An upright 36 kg servo motor, shaft down, turns a robot through a pinion 72.5 mm across, and this part carries it on top of an iron gear housing. With the origin on the motor's axis at the housing's top face, the housing offers four M10 threads at 72 mm radius (90°, 150°, 274°, 334°) and two standing 8 mm dowels at 74 mm radius (122°, 302°); a fixed cable post 52 mm across passes at x = 114.5, y = 71.5. The motor has a flange 174 mm square, a pilot of 114.3 × 4 mm and four M12 screws on a 200 mm circle, and its pinion's teeth, 68 to 96 mm from the flange, must cover a gear lying 44 to 68 mm below the housing's top. We build 1,500 a year.

The gear decides the thickness: the teeth cover its full face only if the motor stands 24 to 28 mm above the housing. Standard 25.4 mm plate fits, so I plasma-cut S235 and machine only the holes and the pilot's seat.

The outline is an octagon, 180 mm across its flats. A full flat would reach x = 90, but the cable post begins at 88.5, so I cut that side back to 83 and gain 5.5 mm of clearance.

The pilot sits in a recess 5 mm deep, and an 80 mm bore lets the pinion through with the motor. The housing's screws lie under the motor's flange, so their heads are sunk 11 mm. The motor's own M12 screws go into threads in the plate, so the motor comes off while the plate stays. Two reamed 8.03 mm holes slip over the dowels and hold the gears' centre distance.

The model, in OpenSCAD:

```openscad
// J1 motor plate.

$fn = 96;
eps = 0.01;

LEAD = 0.5;  // lead-in chamfer
CLEARANCE = 11;  // M10
COUNTERBORE = 18;

DOWEL_SLIP = 8.03;
MOTOR_PILOT_D = 114.3;
MOTOR_CIRCLE = 200;
MOTOR_SCREW = 12;
MOTOR_PILOT = 4;

J1_MOTOR_WAY = 212;
MOTOR_PLATE_T = 25.4;
MOTOR_PLATE_FLATS = 180;
MOTOR_PLATE_DIAGONAL = 232;
MOTOR_PLATE_R = 8;
MOTOR_PLATE_FRONT = 83;  // its front edge clears the cable post
PINION_HOLE = 80;
MOTOR_PLATE_BOLTS_R = 72;
MOTOR_PLATE_BOLTS_SUNK = 11;
MOTOR_PLATE_DOWELS_R = 74;

module polar(r, angle) {
    rotate(angle) translate([r, 0, 0]) children();
}

// A square with its corners cut off, so far across them.
module octagon(flats, diagonal, r) {
    a = flats / 2;
    b = diagonal / sqrt(2) - flats / 2;
    offset(r) offset(delta = -r)
        polygon([[a, -b], [a, b], [b, a], [-b, a], [-a, b], [-a, -b], [-b, -a], [b, -a]]);
}

module through_hole(d) {
    translate([0, 0, -eps]) cylinder(d = d, h = MOTOR_PLATE_T + 2 * eps);
}

// Bores the motor's seat, with a lead-in.
module seat() {
    r = MOTOR_PILOT_D / 2;
    floor_z = MOTOR_PLATE_T - MOTOR_PILOT - 1;
    rotate_extrude($fn = 192)
        polygon([
            [0, -eps],
            [PINION_HOLE / 2, -eps],
            [PINION_HOLE / 2, floor_z],
            [r, floor_z],
            [r, MOTOR_PLATE_T - LEAD],
            [r + LEAD + eps, MOTOR_PLATE_T + eps],
            [0, MOTOR_PLATE_T + eps]
        ]);
}

module bolt_hole() {
    through_hole(CLEARANCE);
    translate([0, 0, MOTOR_PLATE_T - MOTOR_PLATE_BOLTS_SUNK])
        cylinder(d = COUNTERBORE, h = MOTOR_PLATE_BOLTS_SUNK + eps);
}

difference() {
    linear_extrude(MOTOR_PLATE_T)
        intersection() {
            octagon(MOTOR_PLATE_FLATS, MOTOR_PLATE_DIAGONAL, MOTOR_PLATE_R);
            translate([MOTOR_PLATE_FRONT - 200, -100]) square(200);
        }

    seat();

    for (a = [-122, -62, 62, 122])
        polar(MOTOR_PLATE_BOLTS_R, J1_MOTOR_WAY + a) bolt_hole();

    // motor screws, tapped through
    for (a = [45 : 90 : 315])
        polar(MOTOR_CIRCLE / 2, a) through_hole(MOTOR_SCREW);

    // dowels
    for (a = [90, 270])
        polar(MOTOR_PLATE_DOWELS_R, J1_MOTOR_WAY + a) through_hole(DOWEL_SLIP);
}
```
